We need a guide that holds a flat cable harness down while a robot's waist turns ±165°. It hangs from the rotating waist plate. Measure from the waist axis and the plate's underside; angles run anticlockwise from above, from the plate's cable window.

- The harness, 36 wide and 20 thick, runs at 118 mm radius with its top 30 mm down. It rises through the window, which is centred at 105 mm radius.
- Six M4 screws come down at 107 mm radius, at ±38°, ±98° and ±158°.
- The harness's tie saddle takes an M4 screw at 118.5 mm radius, 43°.
- Twelve M8 heads at 132 mm radius, every 30° from 15°, must be reached from below.
- A fixed stop bar, 4 to 22 mm down, points inward to 118 mm radius and is up to 24 mm wide. At assembly the plate is lowered straight down with the window over the bar. In use the rising leads must never touch its tip.
- Free room: 92 to 140 mm radius.

300 a year.

The load is only the harness's weight, spring and rubbing, so 2 mm DC01 sheet is enough. It is laser-cut, with its edges rounded for the sleeve.

The ring runs from 98 to 135 mm radius, which covers nearly the whole 36 mm harness and leaves 5 mm to the outer wall. It is open 32° each side of the window, so the leads can rise and the ring can pass the stop bar when it is lowered.

An open gap alone would let the leads swing out against the bar's tip. A horn therefore reaches into the gap from one side. Its inner edge is at 116 mm, 2 mm inside the tip, and it passes 6 mm under the bar. It ends 15 mm short of the window's centreline, beside the bar's 12 mm half width.

Six 7.1 mm holes take pressed standoffs. Cut-outs of 15 mm let a key reach the M8 screws. One 4.5 mm hole takes the saddle's screw.

The model, in CadQuery:

```python
"""Cable guide.

z = 0 is the guide's underside, 30 mm below the waist plate's, and z points up. The window lies toward +y.
"""

import math
import cadquery as cq

CLEARANCE = {3: 3.4, 4: 4.5, 5: 5.5, 6: 6.6, 8: 9, 10: 11, 12: 14, 16: 18}
SINK = {3: 6.5, 4: 8, 5: 10, 6: 11, 8: 14, 10: 17.5, 16: 28}


def polar(r, angle):
    return r * math.cos(math.radians(angle)), r * math.sin(math.radians(angle))


def circle(d, count, start=0):
    return [polar(d / 2, start + 360 * k / count) for k in range(count)]


SADDLE_SCREW = 11
GUIDE_T, GUIDE_R, GUIDE_GAP = 2, (98, 135), 32  # the ring that the harness lies under; it is open this many degrees each side of the window
HORN_R, HORN_END = 116, 15  # its horn keeps the rising leads inside the stop bar's tip, and ends beside the bar so that the waist plate can be lowered
GUIDE_POSTS, STANDOFF_D = [polar(107, 90 + angle) for angle in (38, 98, 158, -158, -98, -38)], 7.1
UPPER_RUN = 118  # radius
UPPER_TIE = 48
GUIDE_HOLE = tuple(a + b for a, b in zip(polar(UPPER_RUN, UPPER_TIE + 90), polar(SADDLE_SCREW, UPPER_TIE)))
TURRET_SCREWS = circle(264, 12, 15)

wedge = (
    cq.Workplane("XY")
    .polyline([(0, 0), *(polar(2 * GUIDE_R[1], 90 + side * GUIDE_GAP) for side in (-1, 1))])
    .close()
    .extrude(GUIDE_T)
)
gap = (
    cq.Workplane("XY")
    .circle(HORN_R)
    .extrude(GUIDE_T)
    .union(
        cq.Workplane("XY")
        .moveTo(-HORN_END, 0)
        .rect(GUIDE_R[1], 2 * GUIDE_R[1], centered=False)
        .extrude(GUIDE_T)
    )
    .intersect(wedge)
)

guide = (
    cq.Workplane("XY")
    .circle(GUIDE_R[1])
    .circle(GUIDE_R[0])
    .extrude(GUIDE_T)
    .cut(gap)
    .edges("|Z")
    .filter(lambda e: e.Center().y > GUIDE_R[0] / 2)
    .fillet(4)
)
guide = guide.cut(cq.Workplane("XY").pushPoints(GUIDE_POSTS).circle(STANDOFF_D / 2).extrude(GUIDE_T))
guide = guide.cut(cq.Workplane("XY").pushPoints(TURRET_SCREWS).circle(SINK[8] / 2 + 0.5).extrude(GUIDE_T))
guide = guide.cut(cq.Workplane("XY").pushPoints([GUIDE_HOLE]).circle(CLEARANCE[4] / 2).extrude(GUIDE_T))

result = guide
```
